Halfway along a robot's hollow lower arm there is a service window, 150 mm long and 30 mm wide with round ends, and a lid is wanted for it. Taking the window's centre as datum, the arm has a flat machined seat at least 173 x 53 mm, with four M4 threads at 50 mm along and 20.5 mm across. The lid keeps out spatter. It also carries, on its inner side at the centre, a plastic cable tie on a pillar with an M4 thread, which holds two cables of 11 and 9 mm. Those cables flex a little with each swing of the arm. Yearly volume is 800.

The lid is a flat plate with round ends, laser-cut from 3 mm 6061 sheet and powder coated. The load is a pair of cables, so a plain sheet is stiff enough and light.

It measures 172 x 52 mm. That overlaps the window by 11 mm all round, which gives the gasket a band and leaves room for the screws beside the window. The four 4.5 mm holes lie 5.5 mm outside the window's edge and keep about 3 mm of metal to the lid's own edge.

A fifth 4.5 mm hole in the centre takes the screw for the cable tie. The cables are tied to the lid rather than to the casting, so the fitter can draw them out with it and needs no thread inside the arm.

The part in build123d (millimetres):

```python
"""Arm hatch."""

import math
from functools import cache
from types import SimpleNamespace as Sizes
from build123d import *

CLEAR = {3: 3.4, 4: 4.5, 5: 5.5, 6: 6.6, 8: 9, 10: 11}
CAP_T = 3
HATCH = Sizes(s=300, y=-31, long=120, r=26, window=15, screws=[(a, b) for a in (-20.5, 20.5) for b in (-50, 50)])


def band_points(circles, inset=0.0):
    """For each circle (x, y, r), taken anticlockwise: where a taut band round them all meets it, lies midway and leaves it."""
    ways = [math.atan2(b[1] - a[1], b[0] - a[0]) - math.acos((a[2] - b[2]) / math.dist(a[:2], b[:2])) for a, b in zip(circles, [*circles[1:], circles[0]])]
    arcs = [(a, a + (b - a) % math.tau / 2, b) for a, b in zip([ways[-1], *ways], ways)]
    return [[(x + (r - inset) * math.cos(t), y + (r - inset) * math.sin(t)) for t in arc] for (x, y, r), arc in zip(circles, arcs)]


def band(circles, inset=0.0):
    """The sketch inside that band."""
    arcs = band_points(circles, inset)
    with BuildSketch() as sketch:
        with BuildLine():
            for arc, following in zip(arcs, [*arcs[1:], arcs[0]]):
                ThreePointArc(*arc)
                Line(arc[2], following[0])
        make_face()
    return sketch.sketch


def hatch_outline(r):
    return band([(0, -HATCH.long / 2, r), (0, HATCH.long / 2, r)])


@cache
def make_arm_hatch():
    with BuildPart() as hatch:
        extrude(hatch_outline(HATCH.r), amount=CAP_T)
        with Locations(*HATCH.screws, (0, 0)):
            Hole(CLEAR[4] / 2)
    return hatch.part


result = make_arm_hatch()
```
